One phase of a 208 V load center reaches its branch breakers through this conductor, which lies on a flat moulded pan. Millimetres; x from the column of stabs, y up from its middle row.

- Carry 200 A continuously in air of 40 °C from an M6 stud, clinched into the conductor at (43, 159), where a strap 19.6 wide lands.
- Five plug-on stabs, 6.35 wide and 2.5 thick, at y 95.25, 38.1, −19.05, −76.2 and −133.35. Breakers grip them at x 6 and −6; each pushes and pulls with 100 N.
- The pan has a rib under each stab, an opening 11.6 wide for its root at x 14.5 to 17, and a boss for a 2.9 mm screw at x 30 in line with it.
- Pins, 4.9 across, pass at (48.5, ±114.3) and (48.5, −57.15).
- Another phase begins at x −20, and stabs of the other phases, out to x 11.5, fill the rest of the column at a pitch of 19.05: keep 5.5 clear. A plastic rail stands at x 57.2, and a round well of the pan, 14 across, beside the stud at (25.5, 153.5).
- 20,000 a year.

All five stabs lie in one plane with the feed, so a flat comb does the job without a fold. It is blanked and pierced from copper strip and tinned, which keeps the plug-on and bolted contacts from oxidising.

The strip is 2.5 mm thick, as the breakers' jaws require. A spine 35 mm wide then has 87 mm², or 200 / 87 = 2.3 A/mm². It narrows to a 20 mm pad at the stud, where 4 A/mm² lasts only a few millimetres.

The stabs end at x −11.5, which leaves 8.5 mm to the next phase. Their roots are 11 mm wide and taper to 6.35 mm only where the jaws need it.

The pan's ribs bear the push, so the pull decides. On the far half it acts about 16.5 mm from the neck: 100 × 16.5 / 6.6 mm³ = 250 MPa. The copper must therefore be of a hard temper. A screw hole behind each root lets the pan hold the spine down there.

The model, in OpenSCAD:

```openscad
// Bus C.

$fn = 96;
eps = 0.01;

CLEAR_D = 3.3;  // clearance holes
PITCH = 19.05;  // 3/4 inch plug-on branch breakers
ROW_COUNT = 15;
ROWS = [for (i = [0:ROW_COUNT - 1]) (floor(ROW_COUNT / 2) - i) * PITCH];
ROWS_B = [for (i = [1:3:ROW_COUNT - 1]) ROWS[i]];
ROWS_C = [for (i = [2:3:ROW_COUNT - 1]) ROWS[i]];
BUS_T = 2.5;
WING_Y = 143;
CELL_HALF = 14.5;
// 1/4 inch stab for the plug-on jaw
STAB_W = 6.35;
STAB_TIP = 11.5;
STAB_ROOT = 11;
STAB_NECK = 10.5;
SPINE_X = [20, 55];
SPINE_END = -139.5;
PAD_X = [33, 53];
PAD_END = 170;
BUS_RIB_XS = [24, 36];
BUS_SCREWS = [for (y = ROWS_C) [(BUS_RIB_XS[0] + BUS_RIB_XS[1]) / 2, y]];
STUD_X = 43;
STUD_Y = 159;
STUD_D = 6;
PIN_X = 48.5;
PIN_HOLE_D = 5.2;
SHIELD_PINS = [[PIN_X, ROWS_B[3]]];
BUS_PINS = [for (y = [ROWS_B[0], ROWS_B[4]]) [PIN_X, y]];

function xy(p) = [p[0], p[1]];
function unit(v) = v / norm(v);

// Arc of radius r in the corner p, between its neighbours a and b.
function corner(a, p, b, r) =
    let (
        u = unit(a - p),
        v = unit(b - p),
        half = acos(u * v) / 2,
        centre = p + unit(u + v) * r / sin(half),
        start = p + u * r / tan(half) - centre,
        from = atan2(start[1], start[0]),
        sweep = (cross(u, v) < 0 ? 1 : -1) * (180 - 2 * half),
        steps = max(4, ceil($fn * abs(sweep) / 360))
    )
    [for (i = [0:steps])
        let (t = from + sweep * i / steps)
        centre + r * [cos(t), sin(t)]];

// A face inside corner points [x, y, radius], rounded where the radius is not 0.
module outline(points) {
    n = len(points);
    polygon([
        for (i = [0:n - 1])
            let (p = points[i])
            each p[2] > 0
                ? corner(xy(points[(i + n - 1) % n]), xy(p), xy(points[(i + 1) % n]), p[2])
                : [xy(p)]
    ]);
}

module holes(places, d) {
    for (p = places)
        translate([p[0], p[1], -eps])
            cylinder(d = d, h = BUS_T + 2 * eps);
}

function stab(y) = [
    [SPINE_X[0], y + STAB_ROOT / 2, 0],
    [CELL_HALF, y + STAB_ROOT / 2, 0],
    [STAB_NECK, y + STAB_W / 2, 3],
    [-STAB_TIP, y + STAB_W / 2, 1.25],
    [-STAB_TIP, y - STAB_W / 2, 1.25],
    [STAB_NECK, y - STAB_W / 2, 3],
    [CELL_HALF, y - STAB_ROOT / 2, 0],
    [SPINE_X[0], y - STAB_ROOT / 2, 0]
];

// A comb: the spine, five stabs that reach across the middle, and the pad for the stud.
module outer_bus_outline(rows) {
    outline([
        [SPINE_X[0], SPINE_END, 0],
        [SPINE_X[1], SPINE_END, 2],
        [SPINE_X[1], WING_Y, 0],
        [PAD_X[1], WING_Y + 2, 0],
        [PAD_X[1], PAD_END, 2],
        [PAD_X[0], PAD_END, 2],
        [PAD_X[0], WING_Y + 4, 0],
        [PAD_X[0] - 4, WING_Y, 0],
        [SPINE_X[0], WING_Y, 0],
        for (y = rows) each stab(y)
    ]);
}

difference() {
    linear_extrude(height = BUS_T)
        outer_bus_outline(ROWS_C);
    holes(concat(SHIELD_PINS, BUS_PINS), PIN_HOLE_D);
    holes(BUS_SCREWS, CLEAR_D);
    holes([[STUD_X, STUD_Y]], STUD_D);
}
```
